Background: the camera of a sewer crawler turns in all forward and sideways directions behind a fixed, watertight window. Design the window.

Distances run forward from the camera housing's flat shoulder.

- Housing: shoulder 77 mm across. A plug 64.8 mm in diameter stands 18 mm out of it, with a 62 × 2 mm O-ring at 14.5 mm.
- Retaining collar: 77.1 mm bore. Its lip, 70.8 mm inside, with a 0.5 mm chamfer on its back edge, begins at 3 mm and holds the window against the shoulder.
- Camera: swings about a point on the axis at 45 mm, and needs 30 mm radius round it.
- Guard: bars 77 mm apart, ending at 83 mm. The window must stay inside it.
- Pressure: 1 bar.
- The picture must be free of seams and marks in every direction.
- Knocks, grit, sewage. 120 a year.

A hemisphere centred on the camera's swing point shows the lens the same wall in every forward direction. It continues as a cylinder back to the housing and ends in a flange, 76.6 mm across and 3 mm thick, for the collar.

The bore is 65.1 mm, 0.15 mm a side over the plug, with a 20-degree lead-in that eases it over the O-ring. A 2.5 mm wall makes the outside 70.1 mm, which passes the collar's lip, and the nose ends at 80 mm, 3 mm inside the guard. At 1 bar the cylinder sees only 0.1 × 33.8 / 2.5 = 1.4 MPa; the thickness is there for knocks. A 0.8 mm radius eases the flange's root; the chamfer on the collar's lip makes room for it.

Polycarbonate takes knocks better than acrylic. A mould is hard to repay at 120 a year and may leave a gate mark or weld line. So it is cut from annealed clear rod, then lapped and polished on both sides.

Bare polycarbonate scratches easily, and grit would soon mark the picture. So the outside gets a clear hard coat, 5 to 10 µm thick, after polishing. The coat's solvent can craze polycarbonate that cutting has left under stress, so the window is annealed again before it is coated. The bore is masked: no grit reaches it, and the O-ring seals on the polished surface. The coat takes at most 0.01 of the 0.35 mm a side inside the collar's lip. It slows scratching but doesn't end it; a window that sharp grit has marked is replaced, once the collar is off.

The part in CadQuery (millimetres):

```python
"""Dome. z = 0 is the back of its flange. The outside gets a clear hard coat, 5 to 10 µm thick, which isn't drawn."""

from math import radians, sin, tan
import cadquery as cq

BULKHEAD_T = 8
DOME_BORE, DOME_WALL, DOME_FLANGE, DOME_FLANGE_T, DOME_ROOT, DOME_LEAD_IN, DOME_CENTRE = 65.1, 2.5, 76.6, 3, 0.8, 2, 53

length, inner = DOME_CENTRE - BULKHEAD_T, DOME_BORE / 2
outer = inner + DOME_WALL
s45 = sin(radians(45))

dome = (
    cq.Workplane("XZ")
    .moveTo(inner, length)
    .threePointArc((inner * s45, length + inner * s45), (0, length + inner))
    .lineTo(0, length + outer)
    .threePointArc((outer * s45, length + outer * s45), (outer, length))
    .lineTo(outer, DOME_FLANGE_T + DOME_ROOT)
    .tangentArcPoint((outer + DOME_ROOT, DOME_FLANGE_T), relative=False)
    .lineTo(DOME_FLANGE / 2, DOME_FLANGE_T)
    .lineTo(DOME_FLANGE / 2, 0)
    .lineTo(inner + DOME_LEAD_IN * tan(radians(20)), 0)
    .lineTo(inner, DOME_LEAD_IN)
    .close()
    .revolve(360, (0, 0, 0), (0, 1, 0))
)

result = dome
```
